A small brushed motor in a toy needs its first gear, 200,000 a year. Measured from the face of the motor's can, a 1.6 mm high boss comes first, then a 2 mm shaft that ends at 9 mm and has a knurl of 2.1 mm diameter from 2.4 to 5.4 mm. The gear drives an acetal wheel of 35 teeth, module 0.5, 20° pressure angle and profile shift -0.5, with tip diameter 18.3 and root diameter 15.95 mm. That wheel's face runs from 2.5 to 4.8 mm, its axis is 11.02 mm away, and the reduction is 35:9. The motor turns at about 6,200 rpm loaded and gives 2.2 N mm stalled. The gear runs greased, indoors.

The ratio fixes nine teeth. A standard 20° gear of nine teeth would be undercut; a profile shift of +0.5 avoids that and matches the wheel's -0.5. Long teeth, with a tip diameter of 5.85 mm, hold the mesh when play opens it, and still clear the wheel's root by 0.12 mm.

I mould it in nylon, which is tough enough to be pressed on a knurl and runs well against acetal. The tooth load is small: 2.2 / 2.25 = 1 N at stall. The bore is 1.94 mm, so the 2.1 mm knurl bites over 2.5 mm of length. Under the tooth roots 0.78 mm of wall remains.

At 3.1 mm long, the pinion covers the wheel's whole face and stays 0.2 mm off the motor's boss. It has one section throughout, so one mould half holds it all, and a pin gate feeds the end face.

The part in FreeCAD (millimetres):

```python
"""Motor pinion. The x axis is the shaft's and points toward the motor; the face of the can is at x = -5.7."""

import math
import FreeCAD as App
import Part
from FreeCAD import Vector

PIN_PRESS = 1.94
MODULE = 0.5
BACKLASH = 0.06
PINION = (0.5, 1.35, 1)
ROOT_RELIEF = 0.04  # a pinion's flanks lean in under the base circle, to pass the wheel's tips
MOTOR_TEETH = 9


def sin(angle):
    return math.sin(math.radians(angle))


def cos(angle):
    return math.cos(math.radians(angle))


def tan(angle):
    return math.tan(math.radians(angle))


FIRST_X = -10.5
SHAFT_L = 28
X = Vector(1, 0, 0)


def half_tooth(count, shift, r):
    """Half the angle, in radians, that an involute tooth of 20 degrees spans at radius r."""
    pitch = MODULE * count / 2
    roll = math.acos(min(pitch * cos(20) / r, 1))
    return (MODULE * (math.pi / 2 + 2 * shift * tan(20)) - BACKLASH) / (2 * pitch) + tan(20) - math.radians(20) - math.tan(roll) + roll


def teeth(count, form, x):
    """Involute teeth in the plane at x; the first points to +y."""
    shift, addendum, dedendum = form
    pitch = MODULE * count / 2
    base, root, tip = pitch * cos(20), pitch - MODULE * dedendum, pitch + MODULE * addendum

    def flank(r, turn, side):
        angle = turn + side * math.degrees(half_tooth(count, shift, r) - ROOT_RELIEF / r * (r < base and count < 17))
        return Vector(x, r * cos(angle), r * sin(angle))

    start, edges = max(base, root), []
    for k in range(count):
        turn = 360 * k / count
        for side in (-1, 1):
            curve = Part.BSplineCurve()
            curve.interpolate([flank(start + (tip - start) * (n / 4) ** 1.5, turn, side) for n in range(5)])
            edges.append(curve.toShape())
            if start > root:
                edges.append(Part.makeLine(flank(root, turn, side), flank(start, turn, side)))
        edges.append(Part.makeLine(flank(tip, turn, -1), flank(tip, turn, 1)))
        edges.append(Part.makeLine(flank(root, turn, 1), flank(root, turn + 360 / count, -1)))
    return Part.Face(Part.Wire(Part.sortEdges(edges)[0]))


def shaft_bore():
    return Part.makeCylinder(PIN_PRESS / 2, SHAFT_L, Vector(-SHAFT_L / 2, 0, 0), X)


pinion = teeth(MOTOR_TEETH, PINION, FIRST_X - 0.1).extrude(X * 3.1)
pinion = pinion.cut(shaft_bore())  # pressed on the knurl of the motor's shaft

result = pinion
Part.show(result)
```
